- A plate carriage runs on a rod at one side. This rail carries its other side and keeps it from lifting.
- Datum: the first of five 3.4 holes in the 1.5 mm steel floor; y runs rearward, x to the right. The holes lie at y 0, 61, 122, 183 and 244. Screws are 2.9 x 9.5 tapping, from below, with 2 mm sealing washers.
- Three screw heads stand on the floor on the same line, at y 18, 148 and 256: 7.6 across, 2.2 high.
- The carriage's foot is a disc 17 across and 4.2 thick, with a 10 mm stem above it. Its sole runs 8 mm above the floor, centred at x 0.5, from y 105.5 to 259.
- Load 12.5 N down, 100 mm/s, dry or wet with buffer.
- Floor walls at x 13.5, y -10.5 and y 277.
- 400 needed yearly.

The foot needs a smooth track that runs without grease in salt water. HDPE does that. The section is constant, but with its lip it is no common stock profile: it is milled along plain bar, with a slot cutter from the open left side, or extruded to order, and then sawn to length and drilled. A year's 400 take 111 m.

The base is 20 wide and 8 thick. Along its right edge stands a 2 mm wall with a lip that reaches 3.5 inward, 5 above the track. The foot's disc is 4.2 thick, so it has 0.8 of play and lies 2.5 under the lip; the stem passes the lip with 1 mm to spare.

All holes are blind and start from below, so the track stays unbroken. The pilots are 2.3 across and 6.3 deep for screws that enter 6.0, and about 1 mm remains over the drill's point. Three pockets, 8.5 across and 2.5 deep, clear the screw heads on the floor. The rail is 277.5 long and runs further forward than the foot does.

The part in CadQuery (millimetres):

```python
"""Glide rail.

The origin is the rail's lower front left corner; the brief's datum, the first hole, lies at x 8, y 8.5 from it.
The STRIP places in x and y are counted from the machine's origin, where that datum is x 438, y 27.
"""

import cadquery as cq

DRILL_POINT = 0.3
TAPPING_PILOT = 2.3
STRIP_X0, STRIP_X1, STRIP_T, LIP_X, LIP_GAP, LIP_T = 430, 450, 8, 444.5, 5, 2
STRIP_Y0, STRIP_Y1, STRIP_SCREW_X = 18.5, 296, 438
STRIP_POST_YS, STRIP_POCKET, STRIP_SCREW_YS, STRIP_PILOT_L = (45, 175, 283), (8.5, 2.5), range(27, 272, 61), 6.3  # all under the rail


def jig_drilled(d, depth):
    """A blind hole that ends in the drill's point."""
    return (
        cq.Workplane("XZ")
        .polyline([(0, 0), (d / 2, 0), (d / 2, depth), (0, depth + DRILL_POINT * d)])
        .close()
        .revolve(360, (0, 0), (0, 1))
        .val()
    )


GLIDE_SECTION = [(0, 0), (STRIP_X1 - STRIP_X0, 0), (STRIP_X1 - STRIP_X0, STRIP_T + LIP_GAP + LIP_T), (LIP_X - STRIP_X0, STRIP_T + LIP_GAP + LIP_T),
                 (LIP_X - STRIP_X0, STRIP_T + LIP_GAP), (STRIP_X1 - STRIP_X0 - LIP_T, STRIP_T + LIP_GAP), (STRIP_X1 - STRIP_X0 - LIP_T, STRIP_T), (0, STRIP_T)]

rail = cq.Workplane("XZ").polyline(GLIDE_SECTION).close().extrude(STRIP_Y0 - STRIP_Y1)
for ys, size in ((STRIP_POST_YS, STRIP_POCKET), (STRIP_SCREW_YS, (TAPPING_PILOT, STRIP_PILOT_L))):  # pockets for the screw heads on the floor, and pilots for the rail's own screws
    hole = jig_drilled(*size)
    rail = rail.cut(
        cq.Workplane("XY")
        .pushPoints([(STRIP_SCREW_X - STRIP_X0, y - STRIP_Y0) for y in ys])
        .eachpoint(lambda loc: hole.moved(loc))
    )

result = rail
```
